This post carries the right-hand pivot of a tilting table mirror.

Datum: the post's inner face, the top of the base, and the vertical line through the pivot axis.

- Pivot axis: 235 mm up. A 6.7 mm steel journal turns in the post, from the inner face to 8 mm outward.
- Around the stud, on the outside, lie a leather washer 13.5 x 2 mm and a steel washer 13 x 1.5 mm. The knob's end, 13.5 mm across, starts 11 mm from the inner face. The washers should be hidden.
- Clamping force 100 N; mirror weight 5 N.
- Base mortise: 64.8 x 6 mm with round ends, 15.5 mm deep, centred on the vertical line and 5.5 mm outward.
- A stretcher tenon, 40 mm high, 5.8 mm thick and 7 mm long, enters the inner face, centred 35 mm up.
- Moment at the base: 0.55 N m, forward or sideways.
- Flat standing room: 90 mm to front and back.
- Folk-craft style; 200 a year.

Everything meets on a board 11 mm thick, which takes both washers flush: 7.5 mm of bearing and a recess 3.5 mm deep. The recess is 14 mm across, so the knob's neck can follow the washers in as the leather settles. The bore is 7 mm.

The post is ash with the grain running upward, routed from both faces. Its foot spreads to 130 mm on the rail, and a tenon 60 mm wide, 5.8 mm thick and 15 mm long goes into the base. The tenon's root is relieved so that the shoulders seat. Sideways, 550 N mm on the remaining 56 x 5.8 mm section gives 1.8 MPa, low for ash.

The stretcher's mortise is 7.5 mm deep and leaves 3.5 mm of wood outside it. The head is 42 mm across, above a neck of about 21 mm. The nicks in the outline keep a 2 mm radius for the cutter, and the edges are rounded by 3 mm.

The model, in CadQuery:

```python
"""Right upright. x runs forward and y up from the top of the base; the outer face lies at z = 0, the inner face at z = BOARD."""

import cadquery as cq

GLUE = 0.2  # play in glued joints
RAIL = 28
BOARD, BOARD_ROUND = 11, 3
PIVOT_Z = 263
HEAD_Y, HEAD_R = PIVOT_Z - RAIL, 21
NECK = 10
BELLY = [(21, 200), (30, 178), (39, 65)]  # the post bows forward
FRONT_LOBES = [[(53, 50), (55, 30)], [(65, 18), (65, 0)]]
HOLLOW = [(5, 130), (-18, 46)]  # its hollow back edge
BACK_LOBES = [[(-38, 43), (-51, 29)], [(-63, 18), (-65, 0)]]
NICK_R = 2  # sharp nicks keep the cutter's radius
STRETCHER_Y = 35
MORTISE, MORTISE_ROOM, RELIEF = 6, 0.5, 4
TENON_NIP = 1.2  # a tenon's corners run so far into the mortise's two round ends, which locate it
FOOT_TENON, STRETCHER_TENON = (60, 15), (40, 7)  # width and length; only tenons are glued, so the foot can swell
CHEEK = (BOARD - MORTISE + GLUE) / 2
BORE = 7
WASHER_T = 2
KEYED_T = 1.5
RECESS_D = 14
HEAD_RECESS = WASHER_T + KEYED_T


def upright_outline():
    """A round head, a bowed post and a lobed foot, on a tenon that is relieved at its root."""
    x, y = FOOT_TENON[0] / 2, -FOOT_TENON[1]
    neck = HEAD_Y - (HEAD_R**2 - NECK**2) ** 0.5
    outline = (
        cq.Workplane("XY")
        .moveTo(-NECK, neck)
        .threePointArc((0, HEAD_Y + HEAD_R), (NECK, neck))
        .threePointArc(*BELLY[:2])
        .tangentArcPoint(BELLY[-1], relative=False)
        .threePointArc(*FRONT_LOBES[0])
        .threePointArc(*FRONT_LOBES[1])
        .lineTo(x, 0)
        .threePointArc((x - RELIEF / 2, -RELIEF / 2), (x, -RELIEF))
        .lineTo(x, y)
        .lineTo(-x, y)
        .lineTo(-x, -RELIEF)
        .threePointArc((-x + RELIEF / 2, -RELIEF / 2), (-x, 0))
        .lineTo(*BACK_LOBES[1][-1])
        .threePointArc(BACK_LOBES[1][0], BACK_LOBES[0][-1])
        .threePointArc(BACK_LOBES[0][0], HOLLOW[-1])
        .threePointArc(HOLLOW[0], (-NECK, neck))
        .close()
    )
    face = cq.Face.makeFromWires(outline.val())
    nicks = [(NECK, neck), (-NECK, neck), BELLY[-1], HOLLOW[-1], FRONT_LOBES[0][-1], BACK_LOBES[0][-1]]
    corners = [cq.selectors.NearestToPointSelector((*nick, 0)).filter(face.Vertices())[0] for nick in nicks]
    return face.fillet2D(NICK_R, corners)


board = (
    cq.Workplane(obj=upright_outline())
    .extrude(BOARD)
    .faces("|Z")
    .edges()
    .filter(lambda e: e.Center().y > 1)
    .fillet(BOARD_ROUND)
)

cheeks = (
    cq.Workplane("XY", origin=(0, -FOOT_TENON[1], 0))
    .pushPoints([(0, 0, 0), (0, 0, BOARD)])
    .box(*FOOT_TENON, 2 * CHEEK, centered=(True, False, True))
)
board = board.cut(cheeks)

board = (
    board.faces(">Z")
    .workplane(origin=(0, STRETCHER_Y, BOARD))
    .slot2D(STRETCHER_TENON[0] - TENON_NIP + MORTISE, MORTISE, 90)
    .cutBlind(-STRETCHER_TENON[1] - MORTISE_ROOM)
)

board = (
    board.faces("<Z")
    .workplane(origin=(0, HEAD_Y, 0))
    .cboreHole(BORE, RECESS_D, HEAD_RECESS)
)

result = board
```
